In an underwater gripper, a piston pushes a crosshead with up to 3.8 kN, and four of these pass the force to two fingers, one on each face of each finger. Each joins two stainless pins of 6 mm diameter, 26 mm apart, one fixed in the crosshead and one in the finger. Crosshead and fingers are 20 mm thick and move between cheeks 32 mm apart; the pins end 15 mm from the middle plane. A finger swings through 36°, while the part itself leans by little more than 2°. There is no grease, only sea water and sand. Make 24 a year.

Each link is pressed with 3.8 / 4 = 0.95 kN and must turn on bare stainless pins. Stainless on stainless would tend to seize, so I choose phosphor bronze, which runs on it in sea water without grease.

Between finger and cheek there are 6 mm. A 5 mm plate leaves 0.5 mm on each side, enough for sand to wash out. The pin reaches 4.5 mm into it, so the bearing pressure is 950 / (6 × 4.5) = 35 MPa.

The outline is a plain bar with rounded ends, 14 mm wide, which leaves about 4 mm of metal beside each hole: 950 / (7.9 × 5) = 24 MPa. At 26 mm between pins it is far too stocky to buckle.

It is laser-cut, and both eyes are reamed to 6.1 mm, since a cut hole is too rough to run on. The link is symmetrical, so it can't be fitted wrongly.

The part in CadQuery (millimetres):

```python
"""Jaw link."""

import cadquery as cq

LINK_L = 26
JAW_LINK_T = 5


def make_jaw_link():
    link = (
        cq.Workplane("XY", origin=(LINK_L / 2, 0, 0))
        .rect(LINK_L + 14, 14)
        .extrude(JAW_LINK_T)
        .edges("|Z")
        .fillet(6.5)
    )
    holes = (
        cq.Workplane("XY")
        .pushPoints([(0, 0), (LINK_L, 0)])
        .circle(6.1 / 2)
        .extrude(JAW_LINK_T)
    )
    return link.cut(holes)


result = make_jaw_link()
```
